Under each calf tube of a leg support hangs the hinge that carries the thigh frame. You design the fixed half. From the tube's axis, the hinge axis lies 25 mm below and runs crosswise. The tube is stainless, 18 × 1.2 mm, with a 7.3 mm hole in its underside directly above the hinge. You fix to it there. A rod slides in the tube, so stay out of the bore.

The moving half is a fork with a slot 7 mm wide and 14 mm deep from the hinge axis, and a nose of 9 mm radius. It swings through 125°. Its 6 mm pin runs in a plain bush, 8 mm outside and 6 mm long, that presses into your piece. Force is 285 N, nearly along the tube, and twice that if one side carries everything. It is polished and wiped. 4,000 a year.

Plate of 6 mm matches the bush's length and leaves 0.5 mm each side in the fork. In stainless 304 it welds to the tube and needs no coating.

Round the hinge the outline has a 9 mm radius, the same as the fork's nose, which leaves 5 mm of metal about the 8 mm seat. From there it widens to 24 mm at the tube, 16 mm above the hinge. The force along the tube bends it most there: 570 N × 16 mm over 6 × 24² / 6 = 576 mm³ gives 16 MPa even with all the load on one side.

A tab on the upper edge, 3.8 mm wide and 1.1 mm high, drops into the tube's hole and places the lug for welding. It is shorter than the 1.2 mm wall, so it ends before the bore. The plate is laser-cut, and the seat is reamed for the press fit.

CAD program (CadQuery, mm):

```python
"""Calf lug. The origin lies on the hinge axis, at one face of the plate; x runs along the tube, and y points up to it."""

import cadquery as cq

TUBE_D = 18
TAB_W = 3.8
TAB_H = 1.1
LUG, LUG_T, LUG_R, LUG_BASE = cq.Vector(100, -25), 6, 9, 24
BUSH_D = 8

seat, tab = -LUG.y - TUBE_D / 2, TAB_W / 2
lug = (
    cq.Workplane("XY")
    .moveTo(-LUG_R, 0)
    .lineTo(-LUG_BASE / 2, seat)
    .lineTo(-tab, seat)
    .lineTo(-tab, seat + TAB_H)
    .lineTo(tab, seat + TAB_H)
    .lineTo(tab, seat)
    .lineTo(LUG_BASE / 2, seat)
    .lineTo(LUG_R, 0)
    .threePointArc((0, -LUG_R), (-LUG_R, 0))
    .close()
    .moveTo(0, 0)
    .circle(BUSH_D / 2)
    .extrude(LUG_T)
)

result = lug
```
